At the top of a rehabilitation robot's fixed column, 220 mm across with a 214 mm bore, this piece guides a polished 149 mm tube that lifts the robot's head by 200 mm, and holds the key that stops the tube from turning. From the column's axis and top edge: four M6 screws come through the column wall 15 mm down, at 45° to the front and every 90°; the 10 × 10 × 50 mm key is at the rear, centred 20 mm up with its back at 81.7 mm radius, and is held by an M6 screw in a sleeve 10 mm across and 26 mm long; a second guide sits 160 mm down; and with the head lowered, two hand knobs come down beside it, one outside 104 mm radius to 65 mm up, or to 58 mm while its locking pin is pulled out, and one outside 99 mm radius to 71 mm up. The tube brings 85 N m of tilt and 52 N m of twist, indoors and greased, in 60 machines a year.

Acetal slides well on a polished tube and turns cleanly, so guide and cap can be one piece, turned from thick tube. The bore is 149.3 mm, which leaves 0.3 mm of play.

A spigot 30 mm long, turned to the measured column bore, centres the collar, and a 236 mm rim rests on the column's edge. The body rises 70 mm. That puts its top 230 mm above the lower guide, so the tilt presses with only 85 / 0.23 = 370 N. Above 40 mm the outside tapers to 190 mm, because a straight rim would strike the knobs. With the pin pulled out and the head right down, the first knob's widest edge stands at 104.5 mm radius and 60 mm up. A taper to 196 mm would have a radius of 104.7 mm there and foul the knob by 0.2 mm; this one has 102.7 mm, which leaves 1.8 mm.

The keyway is broached right through. Twist puts about 52 / 0.073 = 710 N on the key, or 2 MPa on a flank of 7 × 50 mm. A 10.2 mm cross hole takes the sleeve as a peg, which holds the key at its height while the tube slides past.

The part in CadQuery (millimetres):

```python
"""Column collar."""

import cadquery as cq

COLUMN_D = 220
COLUMN_WALL = 3
COLUMN_TOP = 945
COLLAR_D, COLLAR_H, COLLAR_CONE, COLLAR_TOP_D, COLLAR_SPIGOT = 236, 70, 30, 190, 30
GUIDE_SCREW_Z = COLUMN_TOP + 20
GUIDE_SLEEVE = (6.3, 10, 26)
GUIDE_KEY = 10
LIFT_D = 149
LIFT_PLAY = 0.3
PITCH = {3: 0.5, 4: 0.7, 5: 0.8, 6: 1, 8: 1.25, 10: 1.5, 12: 1.5, 16: 1.5}
CORE = {3: 2.5, 4: 3.3, 5: 4.2, 6: 5, 8: 6.8, 10: 8.5, 12: 10.5, 16: 14.5}


def blind_thread(r, z, m, depth):
    """Cutter for a blind thread that runs from radius r towards the axis, along x."""
    mouth = cq.Workplane("YZ", origin=(r, 0, z))
    core = mouth.circle(CORE[m] / 2).extrude(-(depth + 2 * PITCH[m] + 0.5))
    return mouth.circle(m / 2).extrude(-depth).union(core)


COLLAR_ANGLES = (45, 135, 225, 315)
COLLAR_SCREW_Z = COLUMN_TOP - COLLAR_SPIGOT / 2
COLUMN_BORE = COLUMN_D - 2 * COLUMN_WALL
LIFT_GROOVE_DEPTH = 3
GUIDE_KEYWAY_W = GUIDE_KEY + 0.04
GUIDE_KEY_R = LIFT_D / 2 - LIFT_GROOVE_DEPTH + 0.2 + GUIDE_KEY  # its back

bore, spigot = (LIFT_D + LIFT_PLAY) / 2, COLUMN_BORE / 2 - 0.2
collar = (
    cq.Workplane("XZ")
    .polyline([
        (bore + 1, -COLLAR_SPIGOT),
        (spigot - 1, -COLLAR_SPIGOT),
        (spigot, 1 - COLLAR_SPIGOT),
        (spigot, 0),
        (COLLAR_D / 2, 0),
        (COLLAR_D / 2, COLLAR_H - COLLAR_CONE),
        (COLLAR_TOP_D / 2, COLLAR_H),
        (bore + 1, COLLAR_H),
        (bore, COLLAR_H - 1),
        (bore, 1 - COLLAR_SPIGOT),
    ])
    .close()
    .revolve(360, (0, 0, 0), (0, 1, 0))
)

thread = blind_thread(spigot, COLLAR_SCREW_Z - COLUMN_TOP, 6, 20)
for angle in COLLAR_ANGLES:
    collar = collar.cut(thread.rotate((0, 0, 0), (0, 0, 1), angle))

# for the guide key
keyway = cq.Workplane("XY", origin=(0, 0, -COLLAR_SPIGOT)).box(
    GUIDE_KEYWAY_W, GUIDE_KEY_R, COLLAR_SPIGOT + COLLAR_H, centered=(True, False, False)
)
collar = collar.cut(keyway)

# the sleeve on the key's screw stands in it as a peg
sleeve_hole = (
    cq.Workplane("XZ", origin=(0, COLLAR_D / 2, GUIDE_SCREW_Z - COLUMN_TOP))
    .circle((GUIDE_SLEEVE[1] + 0.2) / 2)
    .extrude(COLLAR_D / 2 - GUIDE_KEY_R)
)
collar = collar.cut(sleeve_hole)

result = collar
```
